The cargo box of a delivery drone hangs by its roof. Datum: aircraft centre at the box's floor; x aft.

- Box tub: its rim stands from height 156 to 168 mm and leans out by 0.24 mm all round towards its top. In plan the rim's foot is 346 mm wide at x 35, with sides of 900 mm radius. The front is at x −212 (radius 450, corners 45).
- The tub ends at x 231. A door behind it bows out to x 263 (radius 1000) and needs shelter from rain.
- Four hanging lugs stand on the roof at height 209.3 mm. Each has two M3 screws at radius 160 mm, 11 mm either side of lines at ±30° and ±150° from x. Metal straps, 70 x 24 mm, lie beneath.
- Loaded box: 7 kg. Landing at 8 g puts about 140 N on each lug.
- Sun and rain; the joint to the tub must be watertight.
- 100 a year.

This is a large, shallow skin made 100 times a year, so I vacuum-form it over a plug. ASA stands the sun. The wall is drawn at 1.5 mm. The roof has about a quarter more surface than its plan, so the sheet starts at 2 mm and forming thins it to about 1.6 mm on average. The straps spread each lug's 140 N, so the plastic isn't loaded at the screws alone.

A skirt laps 12 mm over the outside of the tub's rim. The gap for adhesive is 0.1 mm at the top of the rim and opens to about 1 mm at the skirt's edge. Rain running down the roof passes outside the joint. The skirt flares by 3°, which frees it from the plug.

Behind the tub the same skirt carries on over the door and forms its eaves.

From the skirt the sides slope in to a flat top at the lugs' height. The flat gives all four lugs a level seat, and the slopes shed water. The top edge is rounded to 25 mm and the knee above the skirt to 6 mm, so the sheet doesn't thin at sharp corners. The only holes are eight of 3.4 mm.

CAD program (build123d, mm):

```python
"""Box roof."""

import functools
import math
from build123d import *

arm_z = 366
arm_angles = (150, 90, 30, -30, -90, -150)  # rotors 1 to 6, clockwise from the nose
glue_line = 0.1
clear = {2.5: 2.9, 3: 3.4, 4: 4.5}
floor_t = 1.21
bay_h = 43
floor_top = -bay_h / 2
floor_under = floor_top - floor_t
root_r = 130
root_screws = [(x, y) for x in (5, 55) for y in (-11, 11)]
box_z = 100
box_wall = 1.5
box_shoulder = 156
box_lap = 12
lap_taper = 0.02
skirt_draft = 3
mount_h = 34
mount_length = 8
angle_t = 1.9
angle_screw_x = 11
hanger_r = root_r + root_screws[-1][0] - angle_screw_x
lug_r = hanger_r - (mount_length - angle_t) / 2
roof_top = arm_z + floor_under - mount_h - box_z
shoulder_plan = (173, 35, 900, -212, 450, 45, 263, 1000)
roof_plan = (135, 30, 1200, -176, 600, 40, 212, 1000)


def polar(r, angle, z=0.0):
    return Vector(r * math.cos(math.radians(angle)), r * math.sin(math.radians(angle)), z)


def crossing(a, a_r, b, b_r):
    """Where two circles cross, on the +Y side."""
    way = (b - a).normalized()
    along = ((b - a).length ** 2 + a_r ** 2 - b_r ** 2) / (2 * (b - a).length)
    across = Vector(-way.Y, way.X) * math.sqrt(a_r ** 2 - along ** 2)
    return max(a + way * along + across, a + way * along - across, key=lambda p: p.Y)


def box_plan(plan, inset=0.0, rear_more=0.0, rear_corner=10):
    """Barrel sides, a bowed front and a bowed rear."""
    half, widest, side_r, front, front_r, front_corner, rear, rear_r = plan
    fore = crossing(Vector(widest, half - side_r), side_r - inset, Vector(front + front_r, 0), front_r - inset)
    aft = crossing(Vector(widest, half - side_r), side_r - inset, Vector(rear + rear_more - rear_r, 0), rear_r - inset)
    with BuildSketch() as sketch:
        with BuildLine():
            ThreePointArc(aft, (widest, half - inset), fore)
            ThreePointArc(fore, (front + inset, 0), (fore.X, -fore.Y))
            ThreePointArc((fore.X, -fore.Y), (widest, inset - half), (aft.X, -aft.Y))
            ThreePointArc((aft.X, -aft.Y), (rear + rear_more - inset, 0), aft)
        make_face()
        fillet(sketch.vertices().group_by(Axis.X)[0], front_corner - inset)
        fillet(sketch.vertices().filter_by(lambda v: v.X > 0), rear_corner - inset)
    return sketch.sketch.face()


@functools.cache
def roof_body(inset=0.0, bottom=box_shoulder):
    """The roof's shape; its skirt laps over the tub's rim."""
    at_rim, flare = inset - box_wall - glue_line - lap_taper * box_lap, math.tan(math.radians(skirt_draft))
    skirt = [Pos(0, 0, z) * box_plan(shoulder_plan, at_rim - flare * (box_shoulder + box_lap - z))
             for z in (bottom, box_shoulder + box_lap + 3 - 0.4 * inset)]
    with BuildPart() as body:
        loft([*skirt, Pos(0, 0, roof_top - inset) * box_plan(roof_plan, 0.4 * inset, 0, 25)], ruled=True)
        fillet(body.edges().group_by(Axis.Z)[-1], 25 - inset)
        fillet([e for e in body.edges() if e.bounding_box().size.Z < 0.01 and abs(e.center().Z - box_shoulder - box_lap - 3) < 1], 6 - inset)
    return body.part


LOW = (Align.CENTER, Align.CENTER, Align.MIN)


def rod(d, start, way, length, mode=Mode.ADD):
    with Locations(Plane(start, z_dir=way)):
        Cylinder(d / 2, length, align=LOW, mode=mode)


def bore(d, start, way, depth):
    rod(d, start, way, depth, Mode.SUBTRACT)


def on_arm(angle, r, t=0.0, z=0.0):
    """A point r out along an arm and t to its left."""
    return polar(r, angle, z) + polar(t, angle + 90)


DOWN = (0, 0, -1)
mount_angles = [a for a in arm_angles if abs(a) != 90]
angle_screws = [(angle_screw_x, y) for _, y in root_screws[2:]]
mount_holes = [tuple(on_arm(a, lug_r - x, y))[:2] for a in mount_angles for x, y in angle_screws]

with BuildPart() as roof:
    add(roof_body())
    add(roof_body(box_wall, box_shoulder - 2), mode=Mode.SUBTRACT)
    for x, y in mount_holes:
        bore(clear[3], (x, y, roof_top), DOWN, box_wall)

result = roof.part
```
